A thread-laying unit has a belt-driven carriage on two rods. This part carries the belt's far pulley and the rods' free ends. Datum: pulley axis at x = 0, y = 0; bed top z = 0; the carriage is on the -x side.

- Idler pulley: 18 over its flanges, 10 wide, bore 3, upright axis, middle at z = 16.
- Rods: 8 mm, along x at y = ±21, z = 16, ending at x = 1. They are fixed at the other end.
- The belt pulls with up to 40 N toward -x. Its tension must be adjustable, with 4 mm of slack to fit the belt, and must survive moving the unit.
- Bed slots, 5.2 wide for M3 nuts, run along x at y = ±30. The user frees the unit by hand, often.
- Length toward the carriage costs thread travel.
- Indoors. 40 units a year, one in each.

Tension must stay when the user frees the unit from the bed, so the bed screws can't also set the belt. The block slides on the rods instead. Two M3 set screws in its closed end push on the rods' ends against the belt, and nuts lock them.

The rod sockets are reamed to 8.03 and run to x = 5, 4 mm past the rods' ends, which gives the slack for fitting the belt. The pulley sits in a pocket 21 wide and 10.3 high, with its axle screw held above and below, so the belt's pull doesn't lever it over. The axle and the set screws have threaded inserts of their own.

The block is only 24 mm long, to save travel, and 74 wide, to reach both slots. Tongues 4.9 wide keep it square to the bed.

It is printed in PETG, standing on its closed end. The sockets are then upright and come out round enough to ream.

The model, in build123d:

```python
"""Idler block. The belt draws it onto the rods' ends, against two set screws. These and the idler's axle have inserts of their own, so the tension stays when the traverse is moved."""

import math
from build123d import *

SLOT_PITCH = 30
KEY_W, KEY_H = 4.9, 0.8  # tongue that lines a foot up with a slot
M3_CLEAR = 3.4
BELT_PITCH = 2
SMALL_TEETH = 20


def pitch_radius(teeth):
    return teeth * BELT_PITCH / (2 * math.pi)


def centre_distance(teeth_1, teeth_2, belt_teeth):
    free, step = (belt_teeth - (teeth_1 + teeth_2) / 2) * BELT_PITCH, pitch_radius(teeth_2) - pitch_radius(teeth_1)
    return (free + math.sqrt(free**2 - 8 * step**2)) / 4


TRAVERSE_BELT_TEETH = 220
TRAVERSE_C = centre_distance(SMALL_TEETH, SMALL_TEETH, TRAVERSE_BELT_TEETH)
BLOCK_HALF = 37
BLOCK_SEAT = 24.5
BLOCK_R = 3
MOTOR_BLOCK_X, IDLER_BLOCK_HALF, ROD_SOCKET = (-23, 35), 12, 14
ROD_Y = 21
ROD_H = 16
ROD_L = 180
ROD_END_X = MOTOR_BLOCK_X[1] - ROD_SOCKET + ROD_L - TRAVERSE_C  # in the idler block
JACK_TRAVEL = 4
IDLER_D, IDLER_W = 18, 10
ROD_SEAT_D = 8.03
INSERT_M3 = (4, 6)
LOW = (Align.CENTER, Align.CENTER, Align.MIN)
HIGH = (Align.CENTER, Align.CENTER, Align.MAX)
CUT = Mode.SUBTRACT
DOWN = (0, 0, -1)
RIGHT = (1, 0, 0)


def facing(at, z, x=None):
    return Location(Plane(at, x_dir=x, z_dir=z))


def outline(*corners):
    """A closed outline through (u, v) or (u, v, corner radius)."""
    with BuildSketch() as sketch:
        points = [c[:2] for c in corners]
        clockwise = sum(a[0] * b[1] - a[1] * b[0] for a, b in zip(points, points[1:] + points[:1])) < 0
        Polygon(*(points[::-1] if clockwise else points), align=None)
        for u, v, radius in (c for c in corners if len(c) == 3):
            fillet(sketch.vertices().sort_by_distance((u, v, 0))[0], radius)
    return sketch.sketch


def end_block(x0, x1, socket, screw_x):
    section = outline((-BLOCK_HALF, 0), (BLOCK_HALF, 0), (BLOCK_HALF, BLOCK_SEAT, BLOCK_R), (-BLOCK_HALF, BLOCK_SEAT, BLOCK_R))
    with BuildPart() as block:
        with BuildSketch(Plane.YZ.offset(x0)):
            add(section)
            with GridLocations(2 * SLOT_PITCH, 1, 2, 1):
                Rectangle(KEY_W, 2 * KEY_H)
        extrude(amount=x1 - x0)
        with BuildSketch(Plane.YZ.offset(socket[0])):
            with Locations((-ROD_Y, ROD_H), (ROD_Y, ROD_H)):
                Circle(ROD_SEAT_D / 2)
        extrude(amount=socket[1] - socket[0], mode=CUT)
        with Locations(*[(screw_x, side * SLOT_PITCH, BLOCK_SEAT) for side in (-1, 1)]):
            Cylinder(M3_CLEAR / 2, BLOCK_SEAT + KEY_H, align=HIGH, mode=CUT)
    return block.part


half, (insert_d, insert_l) = IDLER_BLOCK_HALF, INSERT_M3
blank = end_block(-half, half, (-half, ROD_END_X + JACK_TRAVEL), 0)
with BuildPart() as block:
    add(blank)
    with Locations((-2, 0, ROD_H)):
        Box(2 * half, IDLER_D + 3, IDLER_W + 0.3, mode=CUT)
    with Locations(*[facing((ROD_END_X + JACK_TRAVEL, y, ROD_H), RIGHT) for y in (-ROD_Y, ROD_Y)]):
        Cone(3.9, 0, 2.3, align=LOW, mode=CUT)  # the drill's point
    with Locations(*[facing((half, y, ROD_H), RIGHT) for y in (-ROD_Y, ROD_Y)], facing((0, 0, 0), DOWN)):
        Cylinder(1.6, BLOCK_SEAT, align=HIGH, mode=CUT)
        Cylinder(insert_d / 2, insert_l, align=HIGH, mode=CUT)

result = block.part
```
